In an indoor delivery robot, a tower with shelves stands on a plate above the wheels. Eight of these parts hold that plate up.

- Lower neighbour: a level steel plate 6.35 mm thick, with a 6.6 mm hole on the part's axis. Its top face is the datum.
- Upper neighbour: an aluminium plate 7.94 mm thick, also with a 6.6 mm hole on the axis. Its underside lies 190.65 mm above the datum.
- Both plates must come off for service, and are reached from their far sides.
- Four of the eight pass through a 16.9 mm hole in a shelf between the plates; all eight are to be alike.
- Load on each: 100 N down, 50 N up, and 10 N sideways at the top.
- Dry, indoors. 960 a year.

The part has to set a distance and take a screw at each end, so it is a plain round bar of aluminium 6061-T6, faced to 190.65 mm in the lathe. Facing both ends square keeps the upper plate level on its eight supports.

A diameter of 15.875 mm passes the 16.9 mm hole with 0.5 mm all round, and leaves each plate a seat 4.1 mm wide between its 6.6 mm hole and the bar's chamfer. With both ends clamped, 10 N sideways bends it by 10 × 190.65 / 2 = 953 N mm. At the threaded end that is about 2.5 MPa, and the top moves some 0.03 mm.

The M6 threads are 16 mm deep. An M6 × 20 screw reaches in 13.7 mm through the steel plate and 12.1 mm through the aluminium one, so one screw length serves both ends. The ends are the same, so the part can't be fitted upside down. A 0.5 mm chamfer breaks the edges.

CAD program (build123d, mm):

```python
"""Standoff."""

from build123d import *

HEAVY = 6.35
UPPER_Z = 297
STANDOFF_D = 15.875
END_THREAD = 16
CASTER_H = 100
BRIDGE_TOP = CASTER_H + HEAVY
STANDOFF_L = UPPER_Z - BRIDGE_TOP


def facing(at, way, across=None):
    """A place whose z points along way."""
    return Plane(origin=at, z_dir=way, x_dir=across).location


Z = Vector(0, 0, 1)
AXIS = [(0, 0)]
CUT = Mode.SUBTRACT


class Rod(BasePartObject):
    """A cylinder from one point to another; a cone if end_d is given."""

    def __init__(self, d, start, end, mode=Mode.ADD, end_d=None):
        way = Vector(end) - Vector(start)
        plane = Plane(origin=start, z_dir=way)
        super().__init__(Solid.make_cone(d / 2, end_d / 2, way.length, plane) if end_d else Solid.make_cylinder(d / 2, way.length, plane), mode=mode)


def along_z(d, points, z0, z1, mode=CUT, end_d=None):
    with Locations(*[(x, y, 0) for x, y in points]):
        Rod(d, (0, 0, z0), (0, 0, z1), mode, end_d)


def tap_ends(length):
    with Locations(Pos(), facing((0, 0, length), -Z)):
        along_z(6, AXIS, 0, END_THREAD)  # M6
        along_z(5, AXIS, 0, END_THREAD + 3)


def way(place, direction):
    return [round(v, 5) for v in (place * Pos(*direction)).position - place.position]


d = STANDOFF_D
length = STANDOFF_L

with BuildPart() as part:
    Rod(d, (0, 0, 0), (0, 0, length))
    chamfer(part.edges().filter_by(GeomType.CIRCLE), 0.5)
    tap_ends(length)

result = part.part
```
